We need the moving seal of a six-port gas valve: a pad that slides dry on a lapped steel face at 80 °C. The face has 0.8 mm openings in two rows of three, 3 mm apart, with the rows 9 mm apart. The pad's centre stops 1.5 mm to either side of the middle pair. At each stop, the two openings on the pad's side of the pattern's middle are joined along each row with the middle ones, and the far pair is joined across the rows.

Springs press with 180 N against gas at 2.76 bar. The pad sits in a round-ended steel pocket, 22.6 x 13.6 mm. Measured up from the face, a soft cushion with a 4.4 mm central hole starts at 2 mm. Above it, at 3 mm, a plate holds a 4 x 1 O-ring that can grip the pad; its hole is blocked at 5 mm. The pad must lift with the plate, pull out by hand and never go in upside down. Plan on 1,000 a year.

The pad has to seal without grease, so it is carbon-filled PTFE, milled from stress-relieved stock. The sealing face is skimmed after the channels are cut, and then lapped.

Four channels do the switching. One runs along each row, 3 mm between end centres, and one crosses both rows 4.5 mm to each side of the centre. They are 1.2 mm wide, which leaves 0.2 mm on each side of a 0.8 mm bore, and 0.5 mm deep. Land of 1.8 mm separates neighbouring channels. About 212 mm² of land remains, so 180 N give 0.85 MPa, three times the gas pressure.

The outline is 22.45 x 13.45 mm. From a cold start PTFE grows about 0.13 mm more than the steel over that length, and the 0.15 mm of play takes it. A 4 mm spud, 2.7 mm long, passes the cushion into the O-ring and ends 0.3 mm short of the blocked hole. It holds the pad up, and it makes face-up fitting impossible.

CAD program (CadQuery, mm):

```python
"""Slide pad."""

import math

import cadquery as cq

stroke = 3  # one pitch of the face openings
edge = 0.3  # edge break
row_y = 4.5
pocket_l, pocket_w = 22.6, 13.6
pad_t, pad_play = 2, 0.15  # the oven's heat takes up the play
channel_w, channel_depth = 1.2, 0.5  # as wide as the smallest cutter
spud_d, spud_l = 4, 2.7  # on the pad's back: it holds pad and cushion to the plate, and keeps the pad from going in face up


def pad_channels():
    """Centre lines: one channel along each row, a pitch long, and one across the rows at each end."""
    return [((-stroke / 2, y), (stroke / 2, y)) for y in (-row_y, row_y)] + [((x, -row_y), (x, row_y)) for x in (-1.5 * stroke, 1.5 * stroke)]


pad = (
    cq.Workplane("XY")
    .slot2D(pocket_l - pad_play, pocket_w - pad_play)
    .extrude(pad_t)
    .faces("<Z or >Z")
    .edges()
    .chamfer(edge)
)

for (x0, y0), (x1, y1) in pad_channels():
    length = math.hypot(x1 - x0, y1 - y0)
    angle = math.degrees(math.atan2(y1 - y0, x1 - x0))
    channel = (
        cq.Workplane("XY")
        .center((x0 + x1) / 2, (y0 + y1) / 2)
        .slot2D(length + channel_w, channel_w, angle)
        .extrude(channel_depth)
    )
    pad = pad.cut(channel)

spud = cq.Workplane("XY").workplane(offset=pad_t).circle(spud_d / 2).extrude(spud_l)
pad = pad.union(spud).faces(">Z").edges().chamfer(edge)

result = pad
```
